- 2,500 a year; five in each robot arm.
- Together they keep a plastic turntable from tipping. The turntable's flat underside slides over them at up to 150 mm/s, in short moves.
- Each stands on the end of a 4-40 screw that rises from a deck below. The screw is turned to set the height, leaving 0.05 mm under the turntable.
- Datum: the screw's axis and the deck's top face. The turntable's underside is 10.3 mm above the deck.
- Neighbours: screw heads under the turntable pass 6.2 mm from the screw's axis at their nearest.
- Load: up to 35 N down on one piece when the arm is stretched out.
- No lubrication; indoors, dry.

A dry sliding pad on a screw wants a low-friction plastic that cuts a clean thread. Acetal does both, and a round peg is a quick bar job on a lathe.

The height is 9.0 mm. With the 0.05 mm gap above, 1.25 mm stays free below for adjustment. At 6.4 mm diameter the peg clears the passing screw heads by 3.0 mm.

The 4-40 thread is 6.8 mm deep, over ten turns, in a hole drilled to 7.9 mm. That leaves 1.1 mm of solid acetal under the sliding face, so the screw never reaches the turntable.

A 1 mm chamfer keeps the rim from scraping. The flat that remains is 4.4 mm across, or 15 mm², and 35 N on it makes 2.3 N/mm². The sliding end is faced in a second set-up.

CAD program (CadQuery, mm):

```python
"""Glide. z runs up the screw's axis from the glide's lower end, which stands 1.25 mm above the deck's top face."""

import cadquery as cq

THREAD = 2.85
TAP_DRILL = 2.25
GLIDE_D = 6.4
GLIDE_H, GLIDE_CHAMFER, GLIDE_THREAD, GLIDE_DRILL = 9.0, 1.0, 6.8, 7.9

result = (
    cq.Workplane("XY")
    .circle(GLIDE_D / 2)
    .extrude(GLIDE_H)
    .faces(">Z")
    .edges()
    .chamfer(GLIDE_CHAMFER)
    .faces("<Z")
    .workplane()
    .hole(THREAD, GLIDE_THREAD)
    .faces("<Z")
    .workplane()
    .hole(TAP_DRILL, GLIDE_DRILL)
)
```
